Enamelled wire is wound under tension into the slots of a 12 V motor's steel rotor, and something must keep the punched edges from cutting its enamel. Each slot has a round root of about 2 mm radius whose bottom lies 12.7 mm from the motor's axis, straight walls that open at 30° to each other, and a closing wedge whose underside is at 24.7 mm; the core with its end plates is 58 mm long. The winding may reach 142 °C, every tenth of a millimetre costs copper, and 120,000 are used a year.

At 12 V the danger is scraped enamel, not voltage, so the liner can be thin but must be tough. A class F laminate of polyester film and fleece, 0.25 mm thick, does it and stands the 142 °C; a moulded liner would need a thicker wall and take room from the copper.

- **Section:** one channel with a round bottom of about 1.9 mm radius and two legs that open at 30°. It follows the slot with 0.05 mm to spare, so it slides in by hand and the wire then presses it to the walls.
- **Legs:** 10.4 mm long. They end about 0.3 mm under the wedge, so the wall is covered but the film doesn't hold the wedge up.
- **Length:** 60 mm, which stands 1 mm out at each end, where the wire bends over the edge.

The blank is a plain rectangle, cut on a steel-rule die and folded hot over a form so that it keeps its shape.

The part in CadQuery (millimetres):

```python
"""Slot liner. Film folded to a channel that lines the slot up to the wedge."""

import math
import cadquery as cq

SLOTS = 12
TOOTH_W = 3.5
SLOT_ROOT = 12.7
LINER_T, LINER_GAP, LINER_LEG, LINER_L = 0.25, 0.05, 10.4, 60


def polar(radius, angle):
    return radius * math.cos(math.radians(angle)), radius * math.sin(math.radians(angle))


def slot_half(radius, inset=0):
    """Half the width of a slot between two parallel-sided teeth."""
    half = math.pi / SLOTS
    return radius * math.tan(half) - (TOOTH_W / 2 + inset) / math.cos(half)


SLOT_SPLAY = 180 / SLOTS
SLOT_BED = slot_half(SLOT_ROOT) / math.tan(math.radians(45 - SLOT_SPLAY / 2))  # the radius that touches a slot's root and both its walls


def slot_bed(inset):
    """The ends and the middle of a slot's round root, set in from its walls."""
    points = [polar(SLOT_BED - inset, 180 + k * (90 - SLOT_SPLAY)) for k in (-1, 0, 1)]
    return [(SLOT_ROOT + SLOT_BED + x, y) for x, y in points]


outer = slot_bed(LINER_GAP)
inner = slot_bed(LINER_GAP + LINER_T)
liner = (
    cq.Workplane("XY")
    .moveTo(*inner[0])
    .polarLine(LINER_LEG, SLOT_SPLAY)
    .polarLine(LINER_T, 90 + SLOT_SPLAY)
    .lineTo(*outer[0])
    .threePointArc(outer[1], outer[2])
    .polarLine(LINER_LEG, -SLOT_SPLAY)
    .polarLine(LINER_T, 90 - SLOT_SPLAY)
    .lineTo(*inner[2])
    .threePointArc(inner[1], inner[0])
    .close()
    .extrude(LINER_L / 2, both=True)
)

result = liner
```
